Behind the door of a distribution board, this piece keeps fingers and 1 mm wires from live parts while leaving device fronts free. Measure from the board's middle and forward from the two ledges it rests on, at heights beyond ±107. Level with them, the box has a step along each side, from 128 outward. Twelve 18 mm devices, with fronts 45 high, sit in a row centred 7.7 below the middle; their shoulders are 6.5 forward. Two more places may be opened later.

Terminal screws at heights ±85.5 reach 15.7 forward, and the shut door is 36 forward. When open, a door lug 7 wide at mid-height comes within 130.6 of the middle, and the door's hinge knuckles, at heights beyond ±109, within 128.7. Fasteners with heads 9.5 across and 5.7 high, and a cross lug 9 × 3 on a 4.5 shank, turn at (40, 115.5) and (-40, -115.5) and must stay with the piece. It has to insulate and resist flame; 60,000 a year.

To reach past the terminals yet meet the device shoulders, the cover has two main levels. Bands above and below stand 27.5 forward and clear the terminal screws by 9.8 mm; the panel between them drops back until its rear face is 0.5 ahead of the shoulders. Flame-retardant ABS, 2 mm thick, is injection moulded, with sloping steps that release from the mould.

The window is 217 × 46, about 0.5 larger than the row on each side. At its ends, two 18 mm tabs are scored to 0.35 and break out for the extra devices.

Lips along top and bottom rest on the ledges, and the side walls end on the steps. Round each fastener, a collar 6 high keeps fingers off the head, and two hooks hold it captive. These hooks are short, so they are strained by up to 4 percent, but only once. A flute 10 wide in the right side, cut in to x 130, lets the cover pass the open door's lug. The lips reach x 133.5 and would catch on the knuckles, so once the cover is clear of the devices it is moved 5 to the left before it comes right out.

The part in build123d (millimetres):

```python
"""Inner cover.

x runs to the right and z up from the board's middle; y runs into the wall, and the ledges are at y = 31.5 (SEAT_Y).
"""

from math import radians, tan
from build123d import *

WALL = 2
DRAFT = 1
RIB_DRAFT = 0.5
TEAR, TEAR_W = 0.35, 1  # skin and width of the groove along which a knockout tears
PLAY = 0.15
BARB = 0.6
CUT = Mode.SUBTRACT
SIDES, HALF_TURN = (1, -1), (Rot(0, 0, 0), Rot(0, 180, 0))
STEP_Y = 33.5
SHELF_Y = 78.5
SEAT_Y = STEP_Y - WALL
RIM_X = 160
RIM_Z = 146
SCALLOP_PITCH = 15.4
SCALLOPS = (0.5 * SCALLOP_PITCH, 1.5 * SCALLOP_PITCH)
RAIL_H = 7.5
RAIL_Z = -SCALLOPS[0]  # height of the middle of the device row, and so of the window
MODULE = 18
CARRIER_Y = SHELF_Y - WALL
RAIL_Y = CARRIER_Y - RAIL_H
HOOK_W = 3
ARM = 1.5
WINDOW = (12 * MODULE + 1, 46)
FULL_WINDOW = 14 * MODULE + 1
COVER_X, COVER_Z, LIP_Z, NOTCH_X, NOTCH_Z = 134, 107.5, 122, 17.5, 110
FLUTE_X, FLUTE_W = 130, 10  # lets the cover pass the open door's middle lug
BAND_X, BAND_Z, BAND_SLOPE, PANEL_H = 127.5, 68.5, 12, 62
BAND_Y, SHOULDER_Y, BORDER_Y, FIELD_Y = 4, 7, 17, 20
PANEL_Y, LIP_Y = RAIL_Y - 44.5 - WALL, SEAT_Y - WALL
TURN_X, TURN_Z, TURN_HEAD, TURN_D, LUG_L, LUG_W = 40, 115.5, (9.5, 5.7), 4.5, 9, 3
SHROUD_D, SHROUD_H, RETAINER_BARB = 12.5, 6, 0.5


def about(middle, size):
    return middle - size / 2, middle + size / 2


def both(half):
    return -half, half


def depth(y):
    """Sketch plane (x, z) at depth y, facing the room."""
    return Plane.XZ.offset(-y)


def block(x, y, z, draft=DRAFT, mode=Mode.ADD):
    """Drafted block in the current part: it spans x and z at depth y[0] and narrows toward y[1]."""
    w, length, h = (abs(b - a) for a, b in (x, y, z))
    inset = length * tan(radians(draft))
    with Locations([(sum(x) / 2, sum(y) / 2, sum(z) / 2)]):
        return Wedge(w, length, h, inset, inset, w - inset, h - inset, rotation=(0, 0, 0 if y[1] > y[0] else 180), mode=mode)


def peg(x, y, z, d, mode=Mode.ADD, draft=0):
    """Cylinder along y; with draft it narrows toward the back."""
    length = y[1] - y[0]
    with Locations(Pos(x, sum(y) / 2, z) * Rot(-90, 0, 0)):
        if draft:
            return Cone(d / 2, d / 2 - length * tan(radians(draft)), length, mode=mode)
        return Cylinder(d / 2, length, mode=mode)


def prism(plane, points, span, mode=Mode.ADD):
    """Polygon drawn on a plane and extruded over a span of its normal."""
    with BuildSketch(plane.offset(span[0])) as outline:
        Polygon(*points, align=None)
    return extrude(outline.sketch, span[1] - span[0], dir=plane.z_dir, mode=mode)


def keyhole(x, y, z):
    peg(x, y, z, TURN_D + 2 * PLAY, CUT)
    block(about(x, LUG_W + 2 * PLAY), y, about(z, LUG_L + 0.4), 0, CUT)


def snap_arm(length, width, barb=BARB, gap=2 * PLAY):
    """Tapered arm along y; its barb reaches toward +x, behind an edge at x = PLAY and y = length, and its root stands gap from that edge."""
    with BuildPart() as arm:
        root, reach, catch, tip = PLAY - gap, PLAY + barb, length + PLAY, length + 3
        prism(Plane.XY, [(root + PLAY - WALL, 0), (root, 0), (0, catch), (reach, catch), (reach, catch + 0.6), (-0.4, tip), (0.2 - ARM, tip)], about(0, width))
        block(both(2 * WALL), (0, tip), about(0, width), RIB_DRAFT, Mode.INTERSECT)
    return arm.part


def cover_body(t):
    """The cover's raised part as a solid, t inside its outer skin."""
    with BuildPart() as body:
        block(both(COVER_X - t), (SEAT_Y, BAND_Y + t), both(COVER_Z - t))
        for s in SIDES:
            block((s * (BAND_X - t), s * RIM_X), (BAND_Y, SHOULDER_Y + t), both(RIM_Z), BAND_SLOPE, CUT)
        block(both(RIM_X), (BAND_Y, BORDER_Y + t), both(BAND_Z + t), BAND_SLOPE, CUT)
        block(both(BAND_X + 3.5 + t), (BAND_Y, FIELD_Y + t), both(BAND_Z + t), BAND_SLOPE, CUT)
        block(both(BAND_X + t), (FIELD_Y, PANEL_Y + t), about(RAIL_Z, PANEL_H + 2 * t), BAND_SLOPE, CUT)
        block((FLUTE_X - t, RIM_X), (SEAT_Y, BAND_Y), about(0, FLUTE_W + 2 * t), -DRAFT, CUT)
    return body.part


def retainers():
    """Places of the two hooks beside each fastener's head."""
    return Locations([end * Pos(TURN_X, LIP_Y, TURN_Z) * side * Pos(TURN_HEAD[0] / 2 + PLAY, 0) * Rot(0, 0, 180) for end in HALF_TURN for side in HALF_TURN])


with BuildPart() as cover:
    with BuildSketch(depth(SEAT_Y)) as lips:
        Rectangle(2 * COVER_X - 1, 2 * LIP_Z)
        with GridLocations(0, 2 * LIP_Z, 1, 2):
            Rectangle(2 * NOTCH_X, 2 * (LIP_Z - NOTCH_Z), mode=CUT)
        fillet(lips.vertices(), 2)
        with Locations((TURN_X, TURN_Z), (-TURN_X, -TURN_Z)):
            Circle(TURN_HEAD[0] / 2 + 3)
        with Locations((COVER_X, 0)):
            Rectangle(2 * (COVER_X - FLUTE_X), FLUTE_W, mode=CUT)
        # Two pairs of tongues in C-shaped slots
        with Locations((-TURN_X, TURN_Z), (TURN_X, -TURN_Z)), PolarLocations(4.2, 2):
            RectangleRounded(5.4, 8.4, 1, mode=CUT)
            with Locations((0.8, 0)):
                Rectangle(4.4, 5)
    extrude(amount=WALL)
    add(cover_body(0))
    fillet(cover.edges().group_by(Axis.Y)[0], 1)
    add(cover_body(WALL), mode=CUT)
    for y in (BAND_Y + WALL, PANEL_Y):
        fillet(cover.edges().filter_by_position(Axis.Y, *about(y, 0.01)).filter_by(Plane.XZ), 0.6)
    # Scores behind the window's ends let two tabs break out for the reserve modules
    back = PANEL_Y + WALL
    with BuildSketch(depth(back)), Locations((0, RAIL_Z)):
        Rectangle(FULL_WINDOW, WINDOW[1])
        Rectangle(FULL_WINDOW - 2 * TEAR_W, WINDOW[1] - 2 * TEAR_W, mode=CUT)
        Rectangle(2 * COVER_X, ARM, mode=CUT)
    extrude(amount=WALL - TEAR, mode=CUT)
    block(about(0, WINDOW[0]), (PANEL_Y, back), about(RAIL_Z, WINDOW[1]), 0, CUT)
    # A collar keeps fingers off each fastener's head, and two hooks keep it in the cover
    with Locations(*HALF_TURN):
        collar = (LIP_Y - SHROUD_H, LIP_Y)
        peg(TURN_X, collar, TURN_Z, SHROUD_D, draft=-DRAFT)
        peg(TURN_X, collar, TURN_Z, TURN_HEAD[0] + 0.7, CUT, DRAFT)
        block(about(TURN_X, 2 * SHROUD_D), collar, about(TURN_Z, HOOK_W + 2.2), mode=CUT)
        keyhole(TURN_X, (LIP_Y, SEAT_Y), TURN_Z)
    with retainers():
        add(snap_arm(SHROUD_H, HOOK_W, RETAINER_BARB))
        block((-PLAY, 1), (-WALL, 0), about(0, HOOK_W), 0, CUT)

result = cover.part
```
